A robot arm's link has a round, open barrel at each end, and through it a fitter reaches the screws of the joint. We need the cover for that opening.

Datum is the centre of the barrel's flat rim. The barrel is 48 mm across outside and 43 mm inside. Two posts come up flush with the rim, 19 mm to each side of the centre, with 1.7 mm pilot holes 7 mm deep for 2.2 mm tapping screws.

A cable passes below, 6 mm from the rim at its nearest, and mustn't be touched. The arm works outdoors and may brush against a wire, so leave no sharp edge. There is no load beyond a knock. The cover comes off for service. Four per machine make 48 a year.

With no load but a knock, this is a plain disc. It is printed in PA12 from powder and painted.

It matches the barrel's 48 mm and is 3 mm thick. The outer edge is rounded at 2.5 mm, nearly the full thickness, so a wire slides off it.

Two 2.6 mm holes sit over the posts. Each is widened to 4.6 mm from 1.5 mm up, which sinks most of the screw's head and leaves 1.5 mm of nylon under it. A 6.5 mm screw then reaches 5 mm into the post, within the 7 mm pilot.

Underneath, a recess 28 mm across and 1.4 mm deep thins the middle to 1.6 mm. Nothing reaches down into the barrel, so the cable keeps all its room. The cap has no spigot: the two screws centre it.

CAD program (CadQuery, mm):

```python
"""Hub cap."""

import cadquery as cq

SIDES = (1, -1)
BIG = dict(barrel=48)
HUB_SCREW_R = 19
HUB_CAP_T = 3


def make_hub_cap():
    r = BIG["barrel"] / 2
    return (
        cq.Workplane("XY")
        .circle(r)
        .extrude(HUB_CAP_T)
        .faces(">Z")
        .edges()
        .fillet(HUB_CAP_T - 0.5)
        .faces("<Z")
        .workplane(origin=(0, 0, 0))
        .hole(28, 1.4)
        .faces(">Z")
        .workplane(origin=(0, 0, 0))
        .pushPoints([(0, s * HUB_SCREW_R) for s in SIDES])
        .cboreHole(2.6, 4.6, HUB_CAP_T - 1.5)
    )


result = make_hub_cap()
```
